Side wall of a small indoor robot car; 600 a year. Datum: x = 0 midway between axles, nose at −x, z = 0 at floor.

The wall locates 3 mm cross plates by their tabs:
- nose plates, x −85.5..−82.5: z 38–48 and 66–76
- cab rear, x −41.5..−38.5: z 66–76; M3 screw at z 82
- tail, x 82.5–85.5: z 46.5–56.5; M3 screw at z 42
- roof, z 97–100: x −64.5..−48.5
- visor, rising aft at 45° from (−94.7, 87.6), its thickness below that line: 4–12 mm along it
- doubled floors, z 28.5–34.5: x ±(58–68.5)

It also takes:
- arm pivots at (±56.4, 49): pressed bushes, 5.5 mm outside, up to 35 N each
- M3 stop pins at (±70.4, 39.4)
- a box floor resting at z 66: M3 screws down at x −11 and 75, locating slot x 40–60
- two 1.2 mm wires at (−50, 61)

Stay between z 20 and 107.

One flat wall can locate every plate, so I cut hull and cab side as a single outline from 3 mm MDF on the laser. At this volume that needs no tooling.

Slots are 0.2 mm larger than their tabs. The floor slot takes two sheets, so it gets twice the play and is 6.4 mm high. The keel lies at z = 25.5, which leaves 2.7 mm of sheet under that slot.

The bush seats are drilled and reamed to 5.5 mm after cutting, since a tight hole would close the bush's bore. 35 N on 5.5 x 3 mm is about 2 MPa.

A 20 mm tab rises from the deck edge into the box floor. Beside it, two cross-shaped slots, 8 mm deep, hold nuts for the screws from above. The wires get a 6.5 mm hole. The cab rises to z = 102.5, round the roof and visor slots.

The part in OpenSCAD (millimetres):

```openscad
// Hull side, drawn flat: y here is the car's z, and the sheet's thickness runs along z.

$fn = 96;

SIDES = [-1, 1];
T = 3;  // MDF
PLAY = 0.2;  // of a tab in its slot
M3_HOLE = 3.2;
NUT_AF = 5.5;
NUT_H = 2.4;
// captive nut and screw slot, from a plate's edge
NUT_DEPTH = 4.2;
SCREW_SLOT = 8;
KEEL_Z = 25.5;
DECK_Z = 66;
CAB_TOP = 102.5;
KEEL_X = 80;
KEEL_CHAMFER = 9;
BOW_X = -90;
BROW_X = -88;
CAB_REAR = -29.5;
BOX_FRONT = -24;
CAB_OUTLINE = [
    [BOX_FRONT, DECK_Z], [BOX_FRONT, DECK_Z + T], [CAB_REAR, 74.5], [CAB_REAR, 91.5],
    [-41, CAB_TOP], [-84, CAB_TOP], [-96.5, 88.5], [-90.5, 82.5],
    [BROW_X, 82.5], [BROW_X, 59], [BOW_X, 55.5]
];
END_X = 82.5;  // inner face of the nose plates and of the tail plate
LOWER_NOSE_TAB = [38, 48];
CAB_TAB = [66, 76];
VISOR_AT = [-94.7, 87.6];
VISOR_ANGLE = 45;
VISOR_TAB = [4, 12];
ROOF_Z = 97;
ROOF_X = [-81, -41.5];
ROOF_TAB = [-64.5, -48.5];
CAB_SCREW_Z = 82;
WIRE_HOLE = 6.5;
WIRE_HOLE_AT = [-50, 61];
TAIL_TAB = [46.5, 56.5];
TAIL_SCREW_Z = 42;
FLOOR_Z = KEEL_Z + T;
FLOOR_TAB = [58, 68.5];
KEEPER_TOP = FLOOR_Z + 2 * T;
DECK_SCREWS_X = [-11, 75];
DECK_TAB = [40, 60];
AXLE_X = 95;
WHEEL_R = 33;
ARM_SLOPE = 11.5;  // under the rover's weight the arms settle 6 degrees, or 4 mm, into bump
PIVOT = [41, 8];  // from the axle: along the arm, and upward across it
STOP_R = 17;
STOP_ANGLE = 203;
BUSH_D = 5.5;
STOP = PIVOT + STOP_R * [cos(STOP_ANGLE), sin(STOP_ANGLE)];
eps = 0.01;

// A rectangle between two x and two y.
module patch(xs, ys) {
    translate([min(xs), min(ys)])
        square([abs(xs[1] - xs[0]), abs(ys[1] - ys[0])]);
}

// The slot for a tab that fills xs by ys.
module tab_slot(xs, ys) {
    offset(delta = PLAY / 2) patch(xs, ys);
}

module holes(d, places) {
    for (p = places) translate(p) circle(d = d);
}

// Cross-shaped pocket for an M3 nut, from an edge at (x, y) in the direction inward.
module nut_slot(x, y, inward) {
    translate([x, y]) rotate(inward) {
        patch([-eps, SCREW_SLOT], both(M3_HOLE / 2));
        patch([NUT_DEPTH, NUT_DEPTH + NUT_H + PLAY], both((NUT_AF + PLAY) / 2));
    }
}

function both(half) = [-half, half];

function sheet(start) = [start, start + T];

// x and z of a point p of the front (end = -1) or rear arm.
function arm_point(p, end = 1) =
    let (c = cos(ARM_SLOPE), s = sin(ARM_SLOPE))
    [end * (AXLE_X - p[0] * c + p[1] * s), WHEEL_R + p[0] * s + p[1] * c];

tail_x = KEEL_X + KEEL_CHAMFER;
chine_z = KEEL_Z + KEEL_CHAMFER;

module outline() {
    polygon(concat(
        [[BOW_X, chine_z], [-KEEL_X, KEEL_Z], [KEEL_X, KEEL_Z], [tail_x, chine_z], [tail_x, DECK_Z]],
        CAB_OUTLINE
    ));
    patch(DECK_TAB, [DECK_Z - eps, DECK_Z + T]);
}

linear_extrude(height = T)
    difference() {
        outline();
        for (x = DECK_SCREWS_X) nut_slot(x, DECK_Z, -90);
        tab_slot(sheet(-END_X - T), LOWER_NOSE_TAB);
        tab_slot(sheet(-END_X - T), CAB_TAB);
        tab_slot(ROOF_TAB, sheet(ROOF_Z));
        tab_slot(sheet(ROOF_X[1]), CAB_TAB);
        tab_slot(sheet(END_X), TAIL_TAB);
        translate(VISOR_AT) rotate(VISOR_ANGLE) tab_slot(VISOR_TAB, sheet(-T));
        holes(M3_HOLE, [[ROOF_X[1] + T / 2, CAB_SCREW_Z], [END_X + T / 2, TAIL_SCREW_Z]]);
        holes(WIRE_HOLE, [WIRE_HOLE_AT]);
        for (end = SIDES) {
            tab_slot(end * FLOOR_TAB, [FLOOR_Z - PLAY, KEEPER_TOP]);  // two sheets, so twice the play
            holes(BUSH_D, [arm_point(PIVOT, end)]);  // reamed H7 for the flanged plain bush
            holes(M3_HOLE, [arm_point(STOP, end)]);
        }
    }
```
